A small toy car drives through its two front wheels, and this part gives them their grip. A child fits it by hand, without glue.

- Rim, measured outward from the face of its inner flange: the seat is 24.4 mm across, narrowing to 24.2 at 5.9 mm. There it steps down to 20.4 mm. The rim's outer face is at 8.4 mm. The flange is 25.4 mm across.
- Rolling diameter: 28 mm, which sets the car's height and gearing.
- Load: the front pair carries about 0.27 N and pushes with up to 0.094 N at the start, on tables, gym floors and smooth paving.
- It must not creep on the rim or come off in play.
- Sun and damp hands.
- 200,000 pieces a year are needed.

The push asks for a friction of 0.094/0.27 = 0.35, so the tyre has to be soft. I choose TPE of 55 Shore A. It is injection moulded like any plastic, without the curing time of rubber.

The bore follows the rim's step but is 3% smaller, 23.7 mm on the 24.4 mm seat. That stretch is all that holds it, and a child can still pull it on. The inner edge rests against the flange.

It is 8.7 mm wide and stands 0.3 mm proud of the rim's outer face, so the soft edge touches a wall first. The tread is crowned to a 13 mm radius across its width. The car then rolls on a narrow band at the tread's full diameter, even if the axle sits slightly askew. The tread is moulded 27.4 mm across, because the rim stretches it to about √(27.4² + 24.4² − 23.7²) = 28.0 mm. Moulded at 28 mm, it would grow to 28.6 mm, which is 0.6 mm too much. The outer shoulder is rounded to 1.5 mm.

CAD program (build123d, mm):

```python
"""Front tyre. z runs outward from the back of the rim's flange; the flange's face, from which the brief measures, is at z = 0.9."""

from math import radians, tan
from build123d import *

FRONT = dict(d=28, inner=17.2, axle=44, cheek=15.1, play=0.25, face_d=20.4, dish_d=16.4, dish=2.5, window_d=14.4, hub_d=6.4, spoke=3, phase=174)
WHEEL_W, TREAD_R, TREAD_MID, SHOULDER_R, BEAD_R = 9.6, 13, 4.8, 1.5, 0.4
RIM_RECESS = 0.3
RIM_CHAMFER = 0.6
RIM_WEB = 1.3
FLANGE_T = 0.9
TREAD_T = 1.8
TYRE_STRETCH = 0.03  # the tyre's bore is this share under its seat
DRAFT = 1
SLANT = tan(radians(DRAFT))


def outline(corners):
    """A face through (x, y) or (x, y, corner radius)."""
    with BuildSketch(mode=Mode.PRIVATE) as sketch:
        with BuildLine():
            Polyline(*[c[:2] for c in corners], close=True)
        make_face()
        for x, y, radius in (c for c in corners if len(c) > 2 and c[2]):
            fillet(sketch.vertices().sort_by_distance((x, y, 0))[0], radius)
    face = sketch.sketch_local.face()
    return face if face.normal_at().Z > 0 else -face


def rim_levels(wheel):
    """The rim's outer face, and the outer and inner face of its spokes."""
    face = WHEEL_W - RIM_RECESS
    return face, face - wheel["dish"], face - wheel["dish"] - RIM_WEB


def tyre_seat(wheel, stretch=0.0):
    """The stepped seat that rim and tyre share, from the flange outward."""
    face, web, _ = rim_levels(wheel)
    barrel, lip = (wheel["d"] / 2 - TREAD_T) * (1 - stretch), wheel["face_d"] / 2 * (1 - stretch)
    return [(barrel, FLANGE_T), (barrel - SLANT * (web - FLANGE_T), web, 0.5), (lip + SLANT * (face - RIM_CHAMFER - web), web, 0.3), (lip, face - RIM_CHAMFER)]


wheel = FRONT

seat = tyre_seat(wheel, TYRE_STRETCH)
# the tread as moulded: the rim stretches it to the rolling diameter
radius = ((wheel["d"] / 2) ** 2 - tyre_seat(wheel)[0][0] ** 2 + seat[0][0] ** 2) ** 0.5
with BuildPart() as part:
    with BuildSketch(Plane.XZ) as section:
        add(outline([(radius + 1, FLANGE_T), *seat, (wheel["face_d"] / 2 + RIM_RECESS, WHEEL_W), (radius + 1, WHEEL_W)]))
        with Locations((radius - TREAD_R, TREAD_MID)):
            Circle(TREAD_R, mode=Mode.INTERSECT)
        for z, r in ((WHEEL_W, SHOULDER_R), (FLANGE_T, BEAD_R)):
            fillet(section.vertices().sort_by_distance((radius, z, 0))[0], r)
    revolve(axis=Axis.Z)

result = part.part
```
